The left half of a drone's fuselage skin, 60 a year. The shape may change after the first flights. x is measured from the centre plane, y aft, z up, in mm.

- Body: half width 93 at y -385, 124 at y 0, 79 at y 580. It meets the nose at y -385, the tail cone at y 970 and the right half on the centre plane.
- Hatches and the wing's centre piece close the top above a line through (y, z) = (-385, 421), (-45, 460), (333, 460), (628, 428).
- A belly hatch fills y -5 to 280, up to z 312.
- A leg bracket 35 wide passes through the lower flank at y -235, z 288 to 299.
- A 12 mm push button sits at y -24, z 390, and a 5 mm air port at y 860, z 416.
- Bonded frames support it, at most 295 apart. Estimated skin stress in a 3 g landing: 6 MPa.
- Sun and light rain.

At 60 a year, with a shape that may change, I want one cheap tool. Polycarbonate sheet formed over a plug gives a skin 1.35 m long in one piece, and a router then trims it.

The half has to pull off its plug sideways. A true oval would lie parallel to the pull at keel and crown, so both lean in by 3 degrees there.

The wall is 1.5 mm. The estimated 6 MPa is about a tenth of the sheet's yield, so stiffness between frames decides, and that needs a load test.

All openings are routed or drilled after forming. The hatch corners have an 11 mm radius, which leaves no sharp notch for a crack to start from. The leg's window is 42 x 14 mm, 3.5 mm clear at each side of the bracket. The button's hole is 12.5 mm and the air port's 5.1 mm, which leaves a thin bond line. A gap of 0.2 mm at each end separates the shell from nose and tail cone.

The part in FreeCAD (millimetres):

```python
"""Left fuselage shell."""

import math

import FreeCAD as App
import Part
from FreeCAD import Vector

GLUE = 0.1
SEAM = 0.2
SHELL = 1.5


class FUSELAGE:
    nose = -532
    point = 1500
    draft = 3
    rows = [
        (-532, 0, 364, 364, 364, 2.0, 2.0),
        (-495, 55, 311, 415, 367, 2.0, 2.0),
        (-385, 93, 282, 471, 390, 2.2, 2.3),
        (-200, 117, 268, 511, 434, 2.3, 2.7),
        (0, 124, 266, 527, 472, 2.4, 2.9),
        (160, 122, 268, 529, 478, 2.4, 2.9),
        (330, 111, 280, 509, 459, 2.4, 2.7),
        (580, 79, 311, 467, 412, 2.3, 2.4),
        (800, 59, 336, 450, 398, 2.2, 2.2),
        (1020, 49, 352, 451, 402, 2.2, 2.2),
        (1240, 42, 368, 451, 409, 2.5, 2.5)]


NOSE_SEAM = -385
SADDLE_FRONT = -45
SADDLE_REAR = 333
HATCH_END = 628
CONE_SEAM = 970
SILL = [(NOSE_SEAM, 421), (SADDLE_FRONT, 460), (SADDLE_REAR, 460), (HATCH_END, 428)]  # the shells' upper edge: y, z


class PAN:  # belly hatch
    front = -5
    rear = 280
    top = 312


TRIM_R = 11
LEG_FRAME = -216


class STATIC:  # a flush port on each side, where the pressure on the skin is near that of the free air
    y = 860
    z = 416
    d = 5


class SWITCH:  # arming button on the left side
    y = -24
    z = 390
    d = 12


class LEG:
    wide = 35
    frame = 3


class SOCKET:
    window = (42, 287, 301)
    window_r = 4.5


LEG_Y = LEG_FRAME - LEG.frame / 2 - LEG.wide / 2


def bisect(values, x):
    """How many of the sorted values are not above x."""
    return sum(v <= x for v in values)


def running_length(points):
    """The length along a polyline up to each of its points."""
    run = [0]
    for a, b in zip(points, points[1:]):
        run.append(run[-1] + math.dist(a, b))
    return run


def side_cut(corners, radius=0, rounded=()):
    """All that lies behind an outline (y, z) seen from the side; the corners listed in rounded get the radius."""
    points = [Vector(-200, y, z) for y, z in corners]
    solid = Part.Face(Part.makePolygon(points + points[:1])).extrude(Vector(400, 0, 0))
    if rounded:
        middles = [Vector(0, *corners[k]) for k in rounded]
        solid = solid.makeFillet(radius, [e for e in solid.Edges if any((e.CenterOfMass - m).Length < 0.001 for m in middles)])
    return solid


def hull_turn(hull, y):
    """The run along a hull, in a measure that keeps its ends round."""
    return math.acos(1 - 2 * (y - hull.nose) / (hull.point - hull.nose))


def hull_row(hull, y):
    """Half width, bottom, top, widest line and fullness at y, on cubic splines through the rows."""
    knots = [hull_turn(hull, row[0]) for row in hull.rows]
    k = min(bisect(knots, hull_turn(hull, y)), len(knots) - 1) - 1
    step = knots[k + 1] - knots[k]
    t, row = (hull_turn(hull, y) - knots[k]) / step, []
    for v in list(zip(*hull.rows))[1:]:
        bend = [0.0] * len(v)
        for i in 20 * list(range(1, len(v) - 1)):
            a, b = knots[i] - knots[i - 1], knots[i + 1] - knots[i]
            bend[i] = (6 * ((v[i + 1] - v[i]) / b - (v[i] - v[i - 1]) / a) - a * bend[i - 1] - b * bend[i + 1]) / (2 * (a + b))
        row.append(v[k] * (1 - t) + v[k + 1] * t - step ** 2 * t * (1 - t) * ((2 - t) * bend[k] + (1 + t) * bend[k + 1]) / 6)
    return row


def hull_quarter(hull, y, up, count=8):
    """Points (x, z) and normals of a section, evenly from the keel or crown to the widest line. It leans in by the draft."""
    half, bottom, top, mid, above, below = hull_row(hull, y)
    high, power = (top - mid, above) if up > 0 else (mid - bottom, below)
    fine = []
    for k in range(401):
        s, c = math.sin(k * math.pi / 800), abs(math.cos(k * math.pi / 800))
        r = (s ** power + c ** power) ** (-1 / power)
        fine.append((half * r * s, mid + up * r * c * (high - math.tan(math.radians(hull.draft)) * half * r * s)))
    run, points = running_length(fine), []
    for k in range(count + 1):
        i = min(bisect(run, run[-1] * k / count), 400) - 1
        (x0, z0), (x1, z1), step = fine[i], fine[i + 1], run[i + 1] - run[i]
        t = (run[-1] * k / count - run[i]) / step
        normal = (1, 0) if k == count else (up * (z0 - z1) / step, up * (x1 - x0) / step)
        points.append((x0 + t * (x1 - x0), z0 + t * (z1 - z0), *normal))
    return points


def clamped_spline(points, start, end):
    """A cubic spline through points at even parameters, with the given derivatives at its ends."""
    n = len(points) - 1
    slopes = [start] + [Vector(0, 0, 0)] * (n - 1) + [end]
    for i in 20 * list(range(1, n)):
        slopes[i] = ((points[i + 1] - points[i - 1]) * 3 - slopes[i - 1] - slopes[i + 1]) * 0.25
    poles = [points[0], points[0] + start * (1 / 3)]
    for i in range(1, n):
        poles.append(points[i] * 2 + slopes[i] * (2 / 3) - points[i + 1] + slopes[i + 1] * (1 / 3))
    poles += [points[n] - end * (1 / 3), points[n]]
    curve = Part.BSplineCurve()
    curve.buildFromPolesMultsKnots(poles, [4] + [1] * (n - 1) + [4], [float(k) for k in range(n + 1)], False, 3)
    return curve.toShape()


def hull_edge(hull, y, up, inset=0.0):
    """A quarter of the section at y, inset square to the skin."""
    points, tangents = [], []
    for (x, z, nx, nz), (xa, za, *_) in zip(hull_quarter(hull, y, up), hull_quarter(hull, y - 0.05, up)):
        slope = ((x - xa) * nx + (z - za) * nz) / 0.05
        step = inset * math.hypot(1, slope)
        points.append(Vector(x - nx * step, y, z - nz * step) if points else Vector(0, y, z - step / nz))
        tangents.append(Vector(up * nz, 0, -up * nx))
    pace = sum((b - a).Length for a, b in zip(points, points[1:])) / (len(points) - 1)
    return clamped_spline(points, tangents[0] * pace, tangents[-1] * pace)


def hull_stations(hull, y0, y1):
    """Where a loft takes its sections: evenly along the outline."""
    fine = [y0 + (y1 - y0) * (1 - math.cos(k * math.pi / 60)) / 2 for k in range(61)]
    run = running_length([(y, hull_row(hull, y)[0]) for y in fine])
    count = max(round((hull_turn(hull, y1) - hull_turn(hull, y0)) / 0.06), 4)
    stations = [y0]
    for k in range(1, count):
        i = bisect(run, run[-1] * k / count) - 1
        stations.append(fine[i] + (fine[i + 1] - fine[i]) * (run[-1] * k / count - run[i]) / (run[i + 1] - run[i]))
    return stations + [y1]


def flank(y, z):
    """How far out the fuselage's skin lies at y and z."""
    points = []
    for up in (1, -1):
        points += [(high, x) for x, high, *_ in hull_quarter(FUSELAGE, y, up, 100)]
    points.sort()
    k = min(max(bisect(points, (z,)), 1), len(points) - 1)
    (z0, x0), (z1, x1) = points[k - 1], points[k]
    return max(x0 + (x1 - x0) * (z - z0) / (z1 - z0), 0)


def sill(y):
    k = min(max(bisect(SILL, (y,)), 1), len(SILL) - 1)
    (y0, z0), (y1, z1) = SILL[k - 1], SILL[k]
    return z0 + (z1 - z0) * (y - y0) / (y1 - y0)


def belly_cut(gap):
    y0, y1, top = PAN.front + gap, PAN.rear - gap, PAN.top - gap
    return side_cut([(y0, 230), (y1, 230), (y1, top), (y0, top)], TRIM_R - gap, [2, 3])


def flank_hole(size, radius):
    """A cutter square to the left side's skin."""
    y, z = size.y, size.z
    normal = Vector(2, flank(y - 1, z) - flank(y + 1, z), flank(y, z - 1) - flank(y, z + 1))
    normal.normalize()
    return Part.makeCylinder(radius, 10, Vector(flank(y, z), y, z) - normal * 5, normal)


def fuselage_half():
    def section(y):
        outer, inner = ([hull_edge(FUSELAGE, y, up, inset) for up in (1, -1)] for inset in (0, SHELL))
        crown, keel = (Part.makeLine(a.Vertexes[0].Point, b.Vertexes[0].Point) for a, b in zip(outer, inner))
        return Part.Wire([outer[0], outer[1], keel, inner[1], inner[0], crown])

    wide, low, high = SOCKET.window
    sections = [section(y) for y in hull_stations(FUSELAGE, NOSE_SEAM + SEAM, CONE_SEAM - SEAM)]
    shell = Part.makeLoft(sections, True, False, False, 8)
    shell = shell.cut(side_cut([(NOSE_SEAM - 20, sill(NOSE_SEAM - 20)), *SILL[1:], (HATCH_END, 600), (NOSE_SEAM - 20, 600)], TRIM_R, [3]))
    shell = shell.cut(belly_cut(0))
    # the leg socket comes through here
    y0, y1 = LEG_Y - wide / 2, LEG_Y + wide / 2
    shell = shell.cut(side_cut([(y0, low), (y1, low), (y1, high), (y0, high)], SOCKET.window_r, [0, 1, 2, 3]))
    return shell.cut(flank_hole(STATIC, STATIC.d / 2 + GLUE / 2))


result = fuselage_half().cut(flank_hole(SWITCH, SWITCH.d / 2 + 0.25))
Part.show(result)
```
